Design the tube of an electric cylinder for a motion platform, 300 a year.

Count from its lower end. The rear cap reaches 24 mm in, followed by a 5 mm buffer. The ball nut, 24 mm long, and the piston, 50 mm long, travel 290 mm plus 8 mm of overrun at each end. At the top come another 5 mm buffer and a 6 mm cap spigot. The piston's guide bands run in a 40 mm bore.

Two keys, 8 mm wide and reaching to 22.3 mm radius, stop the piston from turning against 6.3 N m. Both caps are held by M5 screws on a 38 mm square. If the piston runs onto the upper buffer, they pull with 7,160 N.

Two position switches for 4 mm round slots must be adjustable along the tube. The nut is greased at half stroke through a hole 18.5 mm above the piston's lower end, a quarter turn from the keys. Air must get in and out.

Adding up the contents gives the length: 24 + 5 + 8 + 24 + 50 + 290 + 8 + 5 + 6 = 420 mm.

A 50 mm square extruded profile in 6063-T6 brings most of the features along its whole length: bore, two keyways, four screw ports and two switch slots in each face. The shop saws and faces it, taps the ports, hones the bore and anodises it. Cutting keyways and slots 420 mm long in plain tube would cost far more work on every barrel.

The keyways are 8.2 mm wide and leave 2.5 mm of wall. The ports are tapped M5, 18 mm deep at both ends, as each screw may see 7,160 / 4 = 1,790 N in soft aluminium.

At half stroke the piston's grease way stands at 61 + 145 + 18.5 = 224.5 mm, so an M6 port is drilled there. An M5 port for a breather lies at 40 mm, beyond the lower buffer.

The part in OpenSCAD (millimetres):

```openscad
// Barrel.

$fn = 96;
eps = 0.01;

LEG_PARKED = 575;  // between joint centres, rod in
STROKE = 290;  // the working stroke
OVERRUN = 8;  // the way from each end of it to the buffer
LEAD_IN = 0.5;  // radius of the keyways' corners
FORK_BACK = 34;
COVER_H = 32;
PLATE_T = 12;
S_PLATE = FORK_BACK + COVER_H;
S_SEAT = S_PLATE + PLATE_T;  // rear cap and motor stand here
BARREL_W = 50;
BARREL_CORNER = 5;
BARREL_BORE = 40;
// four screw ports, tapped M5
PORTS = 38;
PORT_D = 4.2;
PORT_TAP = 18;
// two switch slots in each face
SLOT_AT = 11;
SLOT_D = 4.2;
SLOT_MOUTH = 3;
SLOT_DEPTH = 2.4;
KEYWAY_W = 8.2;
KEYWAY_R = 22.5;
CAP_H = 20;
REAR_FLANGE_T = 4;  // the rear cap's flange has the barrel's outline, and the same four screws clamp both
ROD_SHOWS = 19;
S_BARREL = S_SEAT + REAR_FLANGE_T;
S_CAP = LEG_PARKED - FORK_BACK - ROD_SHOWS - CAP_H;
BARREL_L = S_CAP - S_BARREL;
SCREW_BEARING = [12, 32, 10];  // 7201, sealed; a pair
GLAND_L = 8;
REAR_L = 2 * SCREW_BEARING[2] + GLAND_L;
BUFFER_T = 5;
NUT_L = 24;
GREASE_AT = 18.5;
GREASE_PORT = 6;
BREATHER_PORT = 5;
BREATHER_AT = 40;
S_NUT = S_SEAT + REAR_L + BUFFER_T + OVERRUN;
S_PISTON = S_NUT + NUT_L;
S_GREASE = S_PISTON + STROKE / 2 + GREASE_AT;  // port and way line up at half stroke
BARREL_PORTS = [[GREASE_PORT, S_GREASE - S_BARREL], [BREATHER_PORT, BREATHER_AT]];

function grid(w, h) = [for (p = [[-1, -1], [1, -1], [1, 1], [-1, 1]]) [p[0] * w / 2, p[1] * h / 2]];

module rounded_rect(w, h, r) {
    offset(r = r) square([w - 2 * r, h - 2 * r], center = true);
}

module barrel_section() {
    difference() {
        rounded_rect(BARREL_W, BARREL_W, BARREL_CORNER);
        circle(d = BARREL_BORE);
        rounded_rect(KEYWAY_W, 2 * KEYWAY_R, LEAD_IN);
        for (p = grid(PORTS, PORTS))
            translate(p) circle(d = PORT_D);
        for (a = [0, 90, 180, 270], y = [-SLOT_AT, SLOT_AT])
            rotate(a) translate([BARREL_W / 2 - SLOT_DEPTH, y]) {
                circle(d = SLOT_D);
                translate([0, -SLOT_MOUTH / 2]) square([2 * SLOT_DEPTH, SLOT_MOUTH]);
            }
    }
}

module barrel() {
    difference() {
        linear_extrude(height = BARREL_L) barrel_section();
        for (p = grid(PORTS, PORTS), z = [-eps, BARREL_L - PORT_TAP])
            translate([p[0], p[1], z]) cylinder(d = 5, h = PORT_TAP + eps);
        for (port = BARREL_PORTS)
            translate([0, 0, port[1]]) rotate([0, 90, 0])
                cylinder(d = port[0], h = BARREL_W / 2 + eps);
    }
}

barrel();
```
